Between a heater and a removable 71 by 47 mm tube block goes a part that spreads 48 W evenly; 3,000 a year. Datum is the centre of its top face, on which the block lies. M2.5 screws from above enter 5 mm at (−21, −7.5) and (21, 7.5). A plastic skirt, open 72.4 by 48.4 mm, reaches 1.8 mm below the top face; it must centre this part and press a soft seal, 2.7 mm thick when squeezed, on a ledge round it. From below come four M3 studs, 6 mm long, at (±31, ±20), a ceramic heater 30 by 30 by 2 at the centre with M3 clamp screws at (0, ±21.5), and a thermostat with M3 screws at (−28, ±12). A 3 mm temperature probe must read near the block, away from the heater. It runs at 100 °C, 120 °C in a fault, and no drip may pass through.

Spreading heat from a 30 mm square to a 71 mm block asks for a good conductor with some thickness. Aluminium 6061 is milled, tapped and anodised, with both faces kept flat and parallel for the dry joint above and the heater below.

It is 10 mm thick because every thread is blind: holes 8 mm deep leave 2 mm of metal, so no drip gets through.

The upper 4.5 mm is a spigot, 72.1 x 48.1 mm, that enters the skirt with about 0.14 mm a side; a 0.5 mm chamfer leads it in. Below it a rim of 82 x 58 mm makes a ledge nearly 5 mm wide for the seal.

A recess 0.6 mm deep and 30.6 mm square locates the heater. Its corners are relieved, since a milling cutter can't leave them sharp. The probe's 3.2 mm hole runs 20 mm inwards from the front edge at x 22, under the block and beside the heater.

The model, in OpenSCAD:

```openscad
// Heat plate.

$fn = 96;

BLOCK_L = 71;
BLOCK_W = 47;
BLOCK_SCREWS = [[-21, -7.5], [21, 7.5]];
SCREW_LEAD = 3.4;
AIR = 0.4;
POCKET_L = BLOCK_L + 2 * AIR;
POCKET_W = BLOCK_W + 2 * AIR;
PLATE_L = 82;
PLATE_W = 58;
PLATE_T = 10;
PLATE_R = 5;
SPIGOT = [POCKET_L + 0.3, POCKET_W + 0.3, 1.5];  // length, width, corner: it centres the plate in the foot of the drafted plastic skirt
SPIGOT_H = 4.5;
SPIGOT_LEAD = 0.5;
RIM_T = PLATE_T - SPIGOT_H;
STANDOFFS = [for (y = [-20, 20], x = [-31, 31]) [x, y]];
TAP_DEEP = 7;
CORE_DEEP = 8;
HEATER = 30;
SEAT = HEATER + 0.6;  // recess that locates the heater, relieved at its corners
SEAT_DEEP = 0.6;
SEAT_RELIEF = 6.35;
CLAMP_SCREW = 21.5;
CLAMP_SCREWS = [[0, -CLAMP_SCREW], [0, CLAMP_SCREW]];
CUTOUT_X = -28;
CUTOUT_PITCH = 24;
CUTOUT_SCREWS = [[CUTOUT_X, -CUTOUT_PITCH / 2], [CUTOUT_X, CUTOUT_PITCH / 2]];
PROBE_X = 22;
PROBE_HOLE = 3.2;
PROBE_DEEP = 20;
eps = 0.01;

module spigot() {
    r = SPIGOT[2];
    hull()
        for (x = [-1, 1], y = [-1, 1])
            translate([x * (SPIGOT[0] / 2 - r), y * (SPIGOT[1] / 2 - r), 0]) {
                translate([0, 0, -SPIGOT_H - eps])
                    cylinder(h = SPIGOT_H + eps - SPIGOT_LEAD, r = r);
                translate([0, 0, -SPIGOT_LEAD])
                    cylinder(h = SPIGOT_LEAD, r1 = r, r2 = r - SPIGOT_LEAD);
            }
}

module rim() {
    translate([0, 0, -PLATE_T])
        linear_extrude(RIM_T)
            offset(r = PLATE_R)
                square([PLATE_L - 2 * PLATE_R, PLATE_W - 2 * PLATE_R], center = true);
}

module seat() {
    relief = (SEAT - SEAT_RELIEF / 2) / 2;
    translate([0, 0, -PLATE_T - eps])
        linear_extrude(SEAT_DEEP + eps) {
            square(SEAT, center = true);
            for (x = [-relief, relief], y = [-relief, relief])
                translate([x, y]) circle(d = SEAT_RELIEF);
        }
}

// M2.5, down from the top
module block_screw() {
    translate([0, 0, -CORE_DEEP]) cylinder(h = CORE_DEEP + eps, d = 2.05);
    translate([0, 0, -TAP_DEEP]) cylinder(h = TAP_DEEP + eps, d = 2.5);
    translate([0, 0, -SCREW_LEAD / 2])
        cylinder(h = SCREW_LEAD / 2 + eps, r1 = 0, r2 = SCREW_LEAD / 2 + eps);
}

// M3, up from the underside
module plate_screw() {
    translate([0, 0, -eps]) {
        cylinder(h = CORE_DEEP + eps, d = 2.5);
        cylinder(h = TAP_DEEP + eps, d = 3);
    }
}

difference() {
    union() {
        spigot();
        rim();
    }
    seat();
    for (p = BLOCK_SCREWS)
        translate(p) block_screw();
    for (p = concat(STANDOFFS, CLAMP_SCREWS, CUTOUT_SCREWS))
        translate([p[0], p[1], -PLATE_T]) plate_screw();
    translate([PROBE_X, -PLATE_W / 2 - eps, RIM_T / 2 - PLATE_T])
        rotate([-90, 0, 0])
            cylinder(h = PROBE_DEEP + eps, d = PROBE_HOLE);
}
```
